Water enters a pool robot's debris basket from below through a slot, and this part must let it in but keep leaves and sand from falling back when the pump stops or the basket is lifted out. From the slot's middle (x along it, y across), the slot is 170 × 28 mm in a flat 3 mm floor that reaches from x = −97 to 97 and from y = −32 to 27, with three 5 mm holes at y = −24 and x = −60, 0 and 60. The inflow is about 0.9 m/s and should swing the part up by some 60°; 2 kg of wet debris may lie above it. It works in chlorinated water, and 20,000 are made a year.

A hinge with a pin would collect hair and sand, so the part bends instead. It is one sheet of EPDM, 1.5 mm thick, which resists chlorine and is a little heavier than water, so it sinks back when the flow stops.

The sheet is 182 × 50 mm. It laps over the slot by 6 mm at both ends and at the free edge, and the debris on top presses it shut. It bends along a line between the holes and the slot.

Three plugs are moulded on. Each has a 4.8 mm shank and a 6.2 mm bead behind the 3 mm floor, with a tapered tip that leads it into the 5 mm hole. The tip alone enters the hole by only 2 mm before it jams, so it would end 1 mm short of the floor's underside and could not be gripped. Each tip therefore runs out in a tail 3 mm thick and 15 mm long, of which 14 mm then stands out below the floor to pull on. The tail is cut off once the bead is through. No screws are needed, and a worn flap can be pulled out by hand.

It is pressed in a simple two-part mould, from which the soft plugs strip without slides.

CAD program (CadQuery, mm):

```python
"""Inlet flap. Lifts in the inflow, and falls shut on the debris."""

import cadquery as cq

WALL = 3
INLET_HALF = 85
TAIL_LONG = 15  # cut off once the plug's bead is through the floor


def plug(at, grip):
    """A rubber pull-through plug for a 5 mm hole, with a tail to pull it by."""
    return (
        cq.Workplane("XZ")
        .polyline([(0, 0.5), (2.4, 0.5), (2.4, -grip), (3.1, -grip), (3.1, -grip - 0.8), (1.5, -grip - 4),
                   (1.5, -grip - 4 - TAIL_LONG), (0, -grip - 4 - TAIL_LONG)])
        .close()
        .revolve(360, (0, 0), (0, 1))
        .translate(at)
    )


FLAP_PLUGS = [(x, -24) for x in (-60, 0, 60)]

flap = (
    cq.Workplane("XY", origin=(0, -30, 0))
    .box(2 * (INLET_HALF + 6), 50, 1.5, centered=(True, False, False))
    .edges("|Z")
    .fillet(5)
)
for x, y in FLAP_PLUGS:
    flap = flap.union(plug((x, y, 0), WALL))

result = flap
```
